A welding torch's shock sensor does not fit a standard robot flange. A piece between them has to join the two. Datum: flange face, z outward, x toward the flange's dowel.

- Robot flange: Ø50 face, recess Ø25 H7 × 6 deep, four M6 on Ø40 at 45° to x, 6 mm dowel at x = 20.
- Sensor: Ø62 flange, 4 mm thick, with four 4.5 mm holes on Ø54 on the x and y axes. A Ø12 pilot stands 3 mm out of its flat back.
- Load: a 6 kg tool, and 50 N m of bending at peak.
- After a change the sensor must return to the same place.
- Keep it short, since its length adds to the wrist's load.
- Anything from spatter to a collision may reach it.
- 400 a year.

Two round fits must share one axis, so the piece is turned from aluminium, which keeps the wrist's load small. It is a Ø62 disc, 10 mm thick.

A Ø25 spigot, 4 mm long, enters the flange's recess. A Ø12 bore takes the sensor's pilot. The dowel enters a 6 mm reamed hole and sets the adapter's angle. The sensor's screws alone would leave its angle free by about 0.5° each way, as their holes have 0.25 mm of play at 27 mm radius. So a 3 x 8 mm dowel is pressed 5 mm deep into the adapter's front, on the Ø54 circle at 22.5° from x, and stands 3 mm out.

The sensor's designer is asked for a slot to match, through the flange of every sensor, spares too. It is 3.03 mm wide and 4 mm long and points at the pilot, so the pilot centres the sensor and the dowel sets only its angle. It is milled in a jig that holds the sensor by its pilot and by the two dowels in its nose. The dowel's play in the slot is about 0.03° each way.

The two screw circles are turned 45° to each other, so M6 heads and M4 threads do not meet. The M6 heads must lie below the sensor's flat back. Their 11 mm counterbores are 6.5 mm deep for heads of 6 mm, and 3.5 mm of metal stays under them. At 50 N m the most loaded M6 sees about 0.7 kN. The M4 threads run through the full 10 mm.

The model, in CadQuery:

```python
"""Sensor adapter."""

import math
import cadquery as cq

CLEAR = {3: 3.4, 4: 4.5, 5: 5.5, 6: 6.6, 8: 9, 10: 11, 16: 18}  # clearance holes
LEAD_IN, PLAY = 0.5, 0.03  # chamfer of bores and spigots; what a spigot lacks of its bore
ISO_PCD, ISO_SCREW, ISO_RECESS, ISO_DOWEL = 40, 6, 25, 6
FLANGE_D = 62
ADAPTER_T, ADAPTER_SEAT, SENSOR_PILOT = 10, 3.5, 12
SPIGOT_L = 4
SENSOR_PCD, SENSOR_SCREW = 54, 4
SENSOR_DOWEL, SENSOR_DOWEL_DEPTH, SENSOR_DOWEL_ANGLE = 3, 5, 22.5  # its 3 x 8 dowel stands 3 mm out and sets the sensor's angle
PILOT_D, PILOT_DEPTH, POINT = SENSOR_DOWEL - 0.1, SENSOR_DOWEL_DEPTH + 1, 140  # the drill that goes first

TOP = (0, 0, ADAPTER_T)

spigot = (
    cq.Workplane("XY")
    .circle((ISO_RECESS - PLAY) / 2)
    .extrude(-SPIGOT_L)
    .faces("<Z").edges().chamfer(LEAD_IN)
)

# Flange with its spigot and central bore
adapter = (
    cq.Workplane("XY")
    .circle(FLANGE_D / 2)
    .extrude(ADAPTER_T)
    .edges("%CIRCLE").chamfer(LEAD_IN)
    .union(spigot)
    .faces(">Z").workplane(origin=TOP)
    .hole(SENSOR_PILOT)
)
adapter = adapter.faces(">Z").edges(cq.selectors.RadiusNthSelector(0)).chamfer(LEAD_IN)
adapter = adapter.faces("<Z").edges(cq.selectors.RadiusNthSelector(0)).chamfer(0.3)

# Flange screws, sensor screws and flange dowel
adapter = (
    adapter
    .faces(">Z").workplane(origin=TOP)
    .polarArray(ISO_PCD / 2, 45, 360, 4)
    .cboreHole(CLEAR[ISO_SCREW], 11, ADAPTER_T - ADAPTER_SEAT)
    .faces(">Z").workplane(origin=TOP)
    .polarArray(SENSOR_PCD / 2, 0, 360, 4)
    .hole(SENSOR_SCREW)
    .faces(">Z").workplane(origin=TOP)
    .pushPoints([(ISO_PCD / 2, 0)])
    .hole(ISO_DOWEL)
)

# Blind holes end in the drill's point.
sensor_dowel = (
    cq.Workplane("XZ")
    .polyline([
        (0, 1),
        (SENSOR_DOWEL / 2, 1),
        (SENSOR_DOWEL / 2, -SENSOR_DOWEL_DEPTH),
        (PILOT_D / 2, -SENSOR_DOWEL_DEPTH),
        (PILOT_D / 2, -PILOT_DEPTH),
        (0, -PILOT_DEPTH - PILOT_D / 2 / math.tan(math.radians(POINT / 2))),
    ])
    .close()
    .revolve(360, (0, 0, 0), (0, 1, 0))
    .translate((
        SENSOR_PCD / 2 * math.cos(math.radians(SENSOR_DOWEL_ANGLE)),
        SENSOR_PCD / 2 * math.sin(math.radians(SENSOR_DOWEL_ANGLE)),
        ADAPTER_T,
    ))
)

result = adapter.cut(sensor_dowel)
```
